The drive wheels of a small indoor robot hang on hinged steel arms. Each hinge turns on two of these bushes.

- Seat: a reamed 14 mm hole through a 6 mm steel cheek.
- Pin: steel, 9.92 mm in diameter, held in a fork.
- The fork's face stands 2.5 mm from the cheek's outer face, and the two must not rub.
- Nothing may stand out on the cheek's inner side.
- Motion: 5° each way, at every bump and ramp.
- Load: up to 350 N across the pin and 100 N along it.
- Dust and mopping water; no regular greasing.
- 800 a year.

Steel cheek on steel pin would wear and seize under small, endless swings, so the hinge gets a phosphor bronze lining, turned from bar.

- The body is 14.04 mm across, a 0.04 mm press in its hole, and 6 mm long, so it ends flush inside. A 0.4 mm chamfer starts it straight.
- The 10 mm bore leaves 0.08 mm of play on the pin before pressing.
- A flange 20 mm across and 2 mm thick takes the side load and keeps the steel faces apart. It leaves 0.5 mm to the fork.

The bore bears over about 7.4 mm of length: 350 N / (10 × 7.4) is 5 MPa, which is low for bronze at such slow movement. Solid bronze holds no lubricant of its own, though, so the bore and the flange's face must be coated with water-resistant grease when the pin goes in. How long that one coat lasts in dust and mopping water is still to be tried. Small chamfers at both ends of the bore let the pin enter.

CAD program (FreeCAD, mm):

```python
"""Pivot bush."""

import FreeCAD as App
import Part
from FreeCAD import Vector

PLATE = 6
PIVOT_D = 10
BUSH_D = 14
BUSH_PRESS = 0.04
BUSH_FLANGE_D = 20
BUSH_FLANGE_T = 2


def bush_outline():
    bore, seat_r, flange = PIVOT_D / 2, (BUSH_D + BUSH_PRESS) / 2, BUSH_FLANGE_D / 2
    return [(bore + 0.3, PLATE), (seat_r - 0.4, PLATE), (seat_r, PLATE - 0.4), (seat_r, 0), (flange, 0), (flange, -BUSH_FLANGE_T), (bore + 0.3, -BUSH_FLANGE_T), (bore, 0.3 - BUSH_FLANGE_T), (bore, PLATE - 0.3)]


outline = bush_outline()

points = [Vector(r, 0, z) for r, z in outline]
profile = Part.Face(Part.makePolygon(points + points[:1]))
piece = profile.revolve(Vector(0, 0, 0), Vector(0, 0, 1), 360)

result = piece
Part.show(result)
```
